The rear end of a fan-less servo motor needs a piece that carries the floating shaft bearing and the encoder and helps to shed heat, 12,000 times a year. Measured rearward from its joint with the 180 mm frame (corners notched back to 59 mm from both centre lines to clear the motor's mounting bolts, 166 mm bore, M8 screws at (77.5, 51.5) and its quarter turns, 5 mm dowel at (-39, -83)), a 62 x 16 mm bearing lies from -12.5 to 3.5 with a 61 mm wave spring needing 2.5 mm behind it, and a 20 mm shaft passes through. A cover with an 83 mm bore and 108 mm rim closes at 12.3 over a 0.8 mm gasket, with four M4 screws on the diagonals, on a 97 mm circle, in 7.3 mm collars that sink 1 mm; the encoder's mount takes two M3 screws 62 mm apart along x at 16.5, and a 40 mm wide connector block stands on the y side. The bearing brings 680 N, the joints see coolant, and everything must end before 51 mm.

Thin walls, fins and this volume suit pressure die casting in A380. Only the seats, faces, grooves and holes are machined.

Seventeen radial fins stand 28 mm high on a 7.5 mm plate, 5 mm thick at the root and about 3 mm at the tip, which the draft needs anyway. They more than double the plate's free area round the cover. At 18 degrees of pitch there would be twenty; three are left out where the connector block stands.

The bearing seat is 62.02 mm, so the outer ring can slide as the shaft lengthens, and an O-ring groove in it stops the ring from turning. The register is 166.02 mm and is cut in the same clamping, so the bearing is true to the frame. An 82.9 mm pilot centres the cover, and two posts bring the encoder's screws up to 16.5 mm. Eight ribs inside stiffen the 4.5 mm wall round the hub.

The plate's edge is rounded by only 0.5 mm, to give the M8 screws a full seat: it leaves 6.6 mm of flat beside each screw's axis, and their 12.7 mm spring washers need 6.35 mm. With a 2.5 mm rounding the washers would overhang it by 1.7 mm and pull the screws askew.

The model, in build123d:

```python
"""Rear shield."""

import functools
from math import cos, radians, sin, tan
from build123d import *

FRAME = 180
FLANGE_T = 20
NOTCH, NOTCH_R, LOBE_R = 59, 12, 5  # corner notches that clear the mounting bolts
SEAM = 0.2  # the shields stand this far inside the housing's outline
HOUSING_L = 130.5
PLATE_T = 7.5
PLATE_EDGE = 0.5  # small, so that the M8 screws' spring washers sit wholly on the flat
REAR_AT = FLANGE_T + HOUSING_L
TIE_X, TIE_Y = 77.5, 51.5  # the M8 shield screws stand in a pinwheel
TIE_HOLE = 9
DOWEL_PLACE = (-39, -83)
DOWEL_D = 5
DOWEL_L = 12
DOWEL_OUT = 7
DOWEL_DEPTH = DOWEL_L - DOWEL_OUT + 0.6
STOCK, DRAFT, CORE_DRAFT, CAST_R = 0.5, 1.5, 2, 1.5  # die castings
LEAD_IN = 0.5
M4_STOP = 7.3
STOP_IN = 1
STOP_PLAY = 0.2
REAR_OD = 62
REAR_W = 16
REAR_BEARING_AT = 138
WAVE_GAP = 2.5
CREEP_W = 2
CREEP_DEPTH = 1.2
REGISTER_L, REGISTER_WALL, REGISTER_FIT = 6.5, 5, 0.02  # a tap fit that centres each shield
GLAND_W = 2.65
GLAND_DEPTH = 1.6
GLAND_FROM = 1
HUB_WALL = 5.5
RIBS, RIB_T, BOSS_D = 8, 4, 10
REAR_WALL, REAR_HOLE_D, REAR_LEDGE_D = 4.5, 22, 50
M3_THREAD = 7
COVER_THREAD = 10.5
FIN_PITCH, FIN_GAP = 18, (72, 90, 108)  # three fins make room for the signal connector
FIN_IN, FIN_OUT, FIN_H, FIN_T = 57, 81.5, 28, 5
SEAT_D, SEAT_H, PILOT_H = 108, 4, 3
SEAT_AT = REAR_AT + PLATE_T + SEAT_H
COVER_BORE, COVER_PCD = 83, 97
STATOR_OD = 166
PIN_FIT = 0.02
TETHER_AT = 167
TETHER_SPAN = 62
TETHER_POST_D = 8
STANDING, HANGING = ((Align.CENTER, Align.CENTER, end) for end in (Align.MIN, Align.MAX))


def slope(angle):
    return tan(radians(angle))


def polar(radius, angle):
    return radius * cos(radians(angle)), radius * sin(radians(angle))


def spun(point, angle):
    """The point turned about the origin."""
    x, y = point[:2]
    return (x * cos(radians(angle)) - y * sin(radians(angle)), x * sin(radians(angle)) + y * cos(radians(angle)), *point[2:])


def ring_of(diameter, count, start=0):
    return [polar(diameter / 2, start + 360 * k / count) for k in range(count)]


TIES = [spun((TIE_X, TIE_Y), 90 * k) for k in range(4)]
COVER_SCREWS = ring_of(COVER_PCD, 4, 45)
TETHER_SCREWS = ring_of(TETHER_SPAN, 2)


def outline(corners, plane=Plane.XY):
    """A sketch of straight sides; a corner's third number rounds it."""
    with BuildSketch(plane) as sketch:
        Polygon(*[corner[:2] for corner in corners], align=None)
        for corner in corners:
            if len(corner) > 2:
                fillet(sketch.vertices().sort_by_distance(corner[:2])[0], corner[2])
    return sketch.sketch


def half_section(corners):
    """A sketch of (radius, height) corners, to be revolved about Z."""
    return outline(corners, Plane.XZ)


def frame_corners(inset=0):
    """The square frame with its four notched corners."""
    side, notch = FRAME / 2 - inset, NOTCH - inset
    quarter = [(side, notch, LOBE_R - inset), (notch, notch, NOTCH_R + inset), (notch, side, LOBE_R - inset)]
    return [spun(corner, 90 * k) for k in range(4) for corner in quarter]


def blind_thread(size, depth):
    """The half section of a blind tapped hole that enters at z = 0 and runs down."""
    core, tip = tap_drill(size), drilled_depth(size, depth)
    return half_section([(0, 0), (size / 2, 0), (size / 2, -depth), (core / 2, -depth), (core / 2, -tip + core / 2 * slope(20)), (0, -tip)])


PITCH = {3: 0.5, 4: 0.7, 8: 1.25, 12: 1.75}


def tap_drill(size):
    return {3: 2.5, 4: 3.3, 8: 6.8, 12: 10.2}[size]


def drilled_depth(size, depth):
    """Down to the drill's point, with room for the tap's lead."""
    return round(depth + 2 * PITCH[size] + tap_drill(size) / 2 * slope(20), 1)


@functools.cache
def tapped_hole(size, depth):
    with BuildPart() as hole:
        revolve(blind_thread(size, depth), Axis.Z)
    return hole.part


def dowel_hole(diameter, depth):
    """A blind hole that enters at z = 0 and ends in the drill's point."""
    with BuildPart() as hole:
        revolve(half_section([(0, 0), (diameter / 2, 0), (diameter / 2, -depth), (0, -depth - diameter / 2 * slope(20))]), Axis.Z)
    return hole.part


def register_profile(bore):
    """A shield's register as turned, from its seam face (0) to its end: radius and distance."""
    radius = (bore + REGISTER_FIT) / 2
    return [(radius, 0), (radius, REGISTER_L - 1), (radius - 0.5, REGISTER_L)]


def gland_profile(bore):
    """The O-ring's groove in a register: radius and distance from the seam face."""
    mouth, root = bore / 2 + LEAD_IN, bore / 2 - GLAND_DEPTH
    return [(mouth, GLAND_FROM), (root, GLAND_FROM), (root, GLAND_FROM + GLAND_W), (mouth, GLAND_FROM + GLAND_W)]


SEAT_Z = SEAT_AT - REAR_AT
POST_Z = TETHER_AT - REAR_AT
REAR_HUB_Z = REAR_BEARING_AT - REAR_AT - 1
REAR_FLOOR_Z = REAR_BEARING_AT + REAR_W + WAVE_GAP - REAR_AT
CREEP_Z = REAR_BEARING_AT + REAR_W / 2 - REAR_AT
PILOT_D, PILOT_WALL = COVER_BORE - 0.1, 3
REAR_WEB = (REAR_FLOOR_Z + 1, SEAT_Z - 1)  # the casting is gated through this web
FIN_ANGLES = [angle for angle in range(0, 360, FIN_PITCH) if angle not in FIN_GAP]


def rear_bore_profile():
    """The floating bearing's seat and the wave spring's floor, from the hub's end."""
    seat = REAR_OD / 2 + 0.01
    return [(seat + LEAD_IN, REAR_HUB_Z), (seat, REAR_HUB_Z + LEAD_IN), (seat, REAR_FLOOR_Z), (REAR_HOLE_D / 2, REAR_FLOOR_Z)]


def pilot_profile():
    radius = PILOT_D / 2
    return [(radius - LEAD_IN, SEAT_Z + PILOT_H), (radius, SEAT_Z + PILOT_H - LEAD_IN), (radius, SEAT_Z)]


@functools.cache
def fin():
    with BuildPart() as blade:
        with Locations(((FIN_IN + FIN_OUT) / 2, 0, PLATE_T - 0.5)):
            Box(FIN_OUT - FIN_IN + 2.4, FIN_T + 2.4, 1)
        with BuildSketch(Plane.XY.offset(PLATE_T)):
            with Locations(((FIN_IN + FIN_OUT) / 2, 0)):
                RectangleRounded(FIN_OUT - FIN_IN, FIN_T, FIN_T * 0.45)
        extrude(amount=FIN_H, taper=CORE_DRAFT)
        fillet(blade.faces().filter_by(Plane.XY).sort_by(Axis.Z)[1].inner_wires()[0].edges(), 1)
        fillet(blade.faces().sort_by(Axis.Z)[-1].edges(), 0.8)
    return blade.part


@functools.cache
def rear_shield_casting():
    rim, hub, floor = -REGISTER_L - STOCK, REAR_HUB_Z - STOCK, PLATE_T - REAR_WALL
    seat, crown = SEAT_Z + STOCK, SEAT_Z + PILOT_H + STOCK
    core = slope(CORE_DRAFT)
    with BuildPart() as casting:
        # Plate with its fins
        extrude(outline(frame_corners(SEAM), Plane.XY.offset(-STOCK)), amount=PLATE_T + STOCK, taper=DRAFT)
        fillet(casting.faces().sort_by(Axis.Z)[-1].edges(), PLATE_EDGE)
        with Locations(*[Rot(0, 0, angle) for angle in FIN_ANGLES]):
            add(fin())
        # Raised seat and pilot for the cover, with the encoder's bay inside
        pilot, bay = PILOT_D / 2 + STOCK, PILOT_D / 2 - PILOT_WALL
        revolve(half_section([(0, floor), (SEAT_D / 2 + 0.4, floor), (SEAT_D / 2, seat), (pilot + 0.15, seat, 0.6), (pilot, crown),
                              (bay, crown), (bay - 0.3, REAR_WEB[1], CAST_R), (0, REAR_WEB[1])]), Axis.Z)
        with BuildSketch(Plane.XY.offset(REAR_WEB[1])):
            with Locations(*TETHER_SCREWS):
                Circle(TETHER_POST_D / 2 + 0.2)
        extrude(amount=POST_Z + STOCK - REAR_WEB[1], taper=CORE_DRAFT)
        # Register and bearing hub, with the room between them
        register, inner, outer = STATOR_OD / 2 + STOCK, REAR_OD / 2 + HUB_WALL, STATOR_OD / 2 - REGISTER_WALL
        revolve(half_section([(0, 0), (register + 2, 0), (register + 2, -STOCK), (register + 0.25, -STOCK, 0.8), (register, rim),
                              (inner + (rim - hub) * core, rim), (inner, hub), (0, hub)]), Axis.Z)
        step = SEAT_D / 2 - REAR_WALL
        revolve(half_section([(inner, hub), (inner + (REAR_FLOOR_Z - hub) * core, REAR_FLOOR_Z, CAST_R), (step - 1, REAR_FLOOR_Z, CAST_R), (step, floor, CAST_R),
                              (outer - 0.6, floor, 2 * CAST_R), (outer, hub)]), Axis.Z, mode=Mode.SUBTRACT)
        # Ribs, and bosses for the cover's screws
        with BuildSketch(Plane.XY.offset(REAR_FLOOR_Z + 0.5)):
            with PolarLocations((inner + outer) / 2, RIBS, 180 / RIBS):
                Rectangle(outer - inner + 4, RIB_T)
        extrude(amount=REAR_FLOOR_Z + 3.5, dir=(0, 0, -1), taper=CORE_DRAFT)
        fillet(casting.edges(Select.NEW), 0.8)
        with BuildSketch(Plane.XY.offset(REAR_FLOOR_Z + 0.5)):
            with Locations(*COVER_SCREWS):
                Circle(BOSS_D / 2)
        extrude(amount=REAR_FLOOR_Z + 5.5, dir=(0, 0, -1), taper=CORE_DRAFT)
        with BuildSketch(Plane.XY.offset(seat)):
            with Locations(*COVER_SCREWS):
                Circle(3.1 / 2)
        extrude(amount=3 - COVER_THREAD, taper=CORE_DRAFT, mode=Mode.SUBTRACT)
        # Cored bearing pocket
        pocket, ledge = REAR_OD / 2 - STOCK, REAR_LEDGE_D / 2
        revolve(half_section([(0, hub), (pocket, hub), (pocket - 0.4, REAR_FLOOR_Z - STOCK, 1), (ledge, REAR_FLOOR_Z - STOCK),
                              (ledge - 1, REAR_WEB[0], 1), (0, REAR_WEB[0])]), Axis.Z, mode=Mode.SUBTRACT)
    return casting.part


clear = SEAT_D / 2 + 1
with BuildPart() as shield:
    add(rear_shield_casting())
    # Seam face, register, hub end and bearing seat
    register = [(r, -z) for r, z in register_profile(STATOR_OD)]
    revolve(half_section([(FRAME, 0), *register, (clear, -REGISTER_L), (clear, REAR_HUB_Z), *rear_bore_profile(), (REAR_HOLE_D / 2, SEAT_Z),
                          (0, SEAT_Z), (0, REAR_HUB_Z - 2), (FRAME, REAR_HUB_Z - 2)]), Axis.Z, mode=Mode.SUBTRACT)
    revolve(half_section([(r, -z) for r, z in gland_profile(STATOR_OD)]), Axis.Z, mode=Mode.SUBTRACT)
    with Locations((0, 0, CREEP_Z)):
        Cylinder(REAR_OD / 2 + CREEP_DEPTH, CREEP_W, mode=Mode.SUBTRACT)
    # Cover seat, pilot and the tether's posts
    bay = PILOT_D / 2 - PILOT_WALL - 1
    revolve(half_section([(0, POST_Z), (bay, POST_Z), (bay, SEAT_Z + PILOT_H), *pilot_profile(), (clear, SEAT_Z), (clear, POST_Z + 2), (0, POST_Z + 2)]),
            Axis.Z, mode=Mode.SUBTRACT)
    with Locations(*TIES):
        Hole(TIE_HOLE / 2)
    with Locations(Pos(*DOWEL_PLACE) * Rot(180, 0, 0)):
        add(dowel_hole(DOWEL_D - PIN_FIT, DOWEL_DEPTH), mode=Mode.SUBTRACT)
    with Locations(*[(*place, SEAT_Z - STOP_IN) for place in COVER_SCREWS]):
        Cylinder((M4_STOP + STOP_PLAY) / 2, STOP_IN, align=STANDING, mode=Mode.SUBTRACT)
        add(tapped_hole(4, COVER_THREAD), mode=Mode.SUBTRACT)
    with Locations(*[(*place, POST_Z) for place in TETHER_SCREWS]):
        add(tapped_hole(3, M3_THREAD), mode=Mode.SUBTRACT)

result = shield.part
```
